We need the tail support for the ball screw in a slim robot arm, 300 a year. It carries a floating bearing, 26 mm outside and 8 mm wide, two end-stop buffers and the clamp for a sealing strip. Measure from the screw's axis, and depth from the end cap's inner face. The base has a seat at -28 mm between shoulders 85 mm apart; from -1 mm up, its stiffened walls stand 87 mm apart. Two M6 screws come up through the base at depth 10 mm, ±34 mm. The buffers' M5 studs are at ±34 mm, height 10 mm, and together push toward the cap with about 3.5 kN in a crash. Covers fixed to the base have their undersides at 28 mm and leave a 64 mm slot; the strip passes at 32 mm, with M3 clamp screws at depth 5 mm, ±23.5 mm. Depth adds to the arm's length.

Since the base carries the covers, this block can stay a plain upright, 84.9 mm wide. It locates between the shoulders with 0.05 mm each side and clears the walls above by about 1 mm. It is milled from 6061-T6.

A crash decides the fastening: 3.5 kN at 38 mm above the seat is 133 N m. About the edge at the cap, 10 mm from the screws, that makes 6.7 kN in each of the two M6. Their threads are 13.5 mm deep for it.

The bearing's 26 H7 bore goes through the full 15 mm, so the 8 mm bearing can slide when the screw grows. The buffer threads go through too. On top, a 63 mm land fills the slot up to the strip's level and takes the clamp screws in threads 7.5 mm deep.

The part in FreeCAD (millimetres):

```python
"""Y tail block."""

import FreeCAD as App
import Part
from FreeCAD import Vector

PITCH = {3: 0.5, 5: 0.8, 6: 1}
LEAD_IN = 0.5
TOP, SEAT = 32, -28  # top and rail seat, from the screw's axis
LIP, OPENING = 4, 64
CAP_T = 8
CLAMP_X = 13
CLAMP_Y = 23.5
FLOATING_D = 26
BUFFER_AT = (34, 10)
BLOCK_T, BLOCK_SCREW_X = 15, 10
RAIL_WIDTH = 15
GAUGE = 35
TAIL_SCREW_Y = 34


def pair(x, y):
    return [(x, -y), (x, y)]


def across(y, z):
    return [(-y, z), (y, z)]


def on_z(z, spots, way=1):
    """Places (x, y) on a face at z that looks up, or down: point and drilling direction."""
    return [(Vector(x, y, z), Vector(0, 0, -way)) for x, y in spots]


def on_x(x, spots, way=1):
    """Places (y, z) on a face at x that looks along x, or against it: point and drilling direction."""
    return [(Vector(x, y, z), Vector(-way, 0, 0)) for y, z in spots]


THREAD = {"clamp": 7.5, "tail block": 13.5}


def hole(part, places, d, depth):
    for point, direction in places:
        part = part.cut(Part.makeCylinder(d / 2, depth, point, direction))
    return part


def tapped(part, places, d, depth, blind=True):
    part = hole(part, places, d, depth)
    if blind:
        part = hole(part, places, d - PITCH[d], depth + 2 * PITCH[d])
    return part


def flared(part, places, d, by):
    for point, direction in places:
        part = part.cut(Part.makeCone(d / 2 + by, d / 2, by, point, direction))
    return part


def bored(part, places, d, depth):
    part = hole(part, places, d, depth)
    return flared(part, places, d, LEAD_IN)


def slab(x0, x1, width, z0, z1, y=0):
    return Part.makeBox(x1 - x0, width, z1 - z0, Vector(x0, y - width / 2, z0))


def tail_screws():
    """They come up through the base into the tail block: (x, y), x from the cap's inner face."""
    return pair(BLOCK_SCREW_X, TAIL_SCREW_Y)


shoulder = GAUGE + RAIL_WIDTH / 2
foot, roof = shoulder - 0.05, TOP - LIP

block = slab(0, BLOCK_T, 2 * foot, SEAT, roof)
block = block.fuse(slab(0, BLOCK_T, OPENING - 1, roof, TOP)).removeSplitter()
block = tapped(block, on_z(TOP, pair(CLAMP_X - CAP_T, CLAMP_Y)), 3, THREAD["clamp"])
block = tapped(block, on_z(SEAT, tail_screws(), -1), 6, THREAD["tail block"])
block = bored(block, on_x(BLOCK_T, [(0, 0)]), FLOATING_D, BLOCK_T)  # H7 for a 6000 bearing, free to slide
block = tapped(block, on_x(BLOCK_T, across(*BUFFER_AT)), 5, BLOCK_T, blind=False)

result = block
Part.show(result)
```
